Two angular-contact ball bearings (12 × 32 × 10 mm), back to back, carry a vertical gear shaft. This part keeps their inner rings apart.

- Shaft: Ø12.01. Its own collar under the lower bearing is Ø17.
- Between the outer rings stands another spacer, bore Ø27, length 9 ±0.003 mm.
- The bearings are sold ready to pair: they have the right end play only if both spacers are equally long. Any spacer must go with any other.
- A nut on the shaft clamps the inner rings through this part.
- Shaft thrust is about 300 N at peak, at 600 rpm, in oil.
- 400 a year.

Length is the only critical size here. The part is 9 ±0.003 mm long, the same as its partner between the outer rings, so the two differ by 0.006 mm at most and the pair keeps nearly the end play it was made with. Both faces are ground to reach that. Making each spacer to a fixed length, rather than grinding them in sets, lets any two go together.

Everything else can be plain. It is turned and bored from C45 bar, unhardened, since it only sits clamped between two rings. The bore is 12.1 mm, so it slides over the shaft and doesn't disturb the bearings' own seats. The outside is Ø17, like the shaft's collar, so the lower bearing's ring is gripped over the same height on both sides. That also leaves 5 mm to the outer spacer for oil. Edges are broken 0.3 mm, to keep burrs off the ground faces.

CAD program (OpenSCAD, mm):

```openscad
// Inner spacer.

$fn = 96;

BEVEL_BEARING = [12, 32, 10];
BEVEL_SPACER = 9;

bore = BEVEL_BEARING[0] + 0.1;
outside = 17;
chamfer = 0.3;

module spacer_turned(bore, outside, length) {
    rotate_extrude()
        polygon([
            [outside / 2 - chamfer, 0],
            [outside / 2, chamfer],
            [outside / 2, length - chamfer],
            [outside / 2 - chamfer, length],
            [bore / 2 + chamfer, length],
            [bore / 2, length - chamfer],
            [bore / 2, chamfer],
            [bore / 2 + chamfer, 0]
        ]);
}

spacer_turned(bore, outside, BEVEL_SPACER);
```
